Between an air cylinder's rod and the slide it drives, this link passes 139 N of push and 104 N of pull, but no side load from small misalignment. Measured from the rod's end face, the rod has an M4 thread 8 mm deep, and the slide has a T-slot whose 4.5 mm wide mouth runs from 10.6 to 13.6 mm and whose pocket, 10 mm wide, runs on to 16.6 mm. The slide is laid over the link from the side, and the link, already on the rod, must first pass through a 9 mm hole; we build 25 a year.

I make it a stud with a button head, so the slide can shift sideways on it while push and pull go straight through. The button is 2.92 mm thick in the 3 mm pocket, for 0.08 mm of play, and chamfered on both edges to find the slot. The 3.8 mm neck has 0.35 mm each side in the mouth.

The 9 mm hole limits everything else. Hexagon bar of 7 mm measures 8.1 mm over its corners and passes, and 6 mm of it is left as spanner flats. The button is 6.6 mm across.

The thread is 7 mm long, so the shoulder seats on the rod before the thread bottoms. A 3 mm relief lets it seat fully. Pull there is only 104 / 7.1 = 15 MPa, but tightening adds to it and the button takes blows at each reversal. So I turn it from heat-treated 42CrMo4 and blacken it.

The model, in build123d:

```python
"""Rod coupling. A stud with a button head; z = 0 lies on the rod's end."""

from math import radians, tan
from build123d import *

BLOCK_L = 57
CHANNEL_W = 18
RIB_W = 12
LEAD_IN = 0.3
PLATE_T = 10
SLIDE_L = 52.5
LOWER_TIP = 35
T_LIP = 3
T_POCKET_L = 3
ROCKER_LEAN = 32  # degrees from upright with the piston back
PIVOT_Y = 26
COUPLING_AF, COUPLING_HEX_L, COUPLING_NECK_D = 7, 6, 3.8
BUTTON_D, BUTTON_PLAY = 6.6, 0.08
ROD_THREAD, COUPLING_THREAD_L, COUPLING_RELIEF_D, COUPLING_RELIEF_W, COUPLING_TIP = 4, 7, 3, 1.5, 0.5
ROD_OUT = 3.5
ARM = (CHANNEL_W + RIB_W) / 2
LOWER_HEEL = LOWER_TIP - SLIDE_L
THROW = ARM * tan(radians(ROCKER_LEAN))
LOWER_PIN_Y = PIVOT_Y + THROW
TUBE_Y = BLOCK_L + PLATE_T
BUTTON_AT = TUBE_Y - ROD_OUT - (LOWER_PIN_Y - LOWER_HEEL - T_LIP)
BUTTON_T = T_POCKET_L - BUTTON_PLAY


def section(points):
    """A half section in (radius, z), to be revolved about z."""
    with BuildSketch(Plane.XZ) as sketch:
        Polygon(*points, align=None)
    return sketch.sketch


neck, button, thread, end = COUPLING_NECK_D / 2, BUTTON_D / 2, ROD_THREAD / 2, BUTTON_AT + BUTTON_T
with BuildPart() as coupling:
    with BuildSketch():
        RegularPolygon(COUPLING_AF / 2, 6, major_radius=False)
    extrude(amount=COUPLING_HEX_L)
    revolve(section([(0, -COUPLING_THREAD_L), (thread - COUPLING_TIP, -COUPLING_THREAD_L), (thread, COUPLING_TIP - COUPLING_THREAD_L),
                     (thread, -COUPLING_RELIEF_W), (COUPLING_RELIEF_D / 2, -COUPLING_RELIEF_W), (COUPLING_RELIEF_D / 2, 0), (neck, 0),
                     (neck, BUTTON_AT), (button - LEAD_IN, BUTTON_AT), (button, BUTTON_AT + LEAD_IN), (button, end - LEAD_IN), (button - LEAD_IN, end),
                     (0, end)]), Axis.Z)

result = coupling.part
```
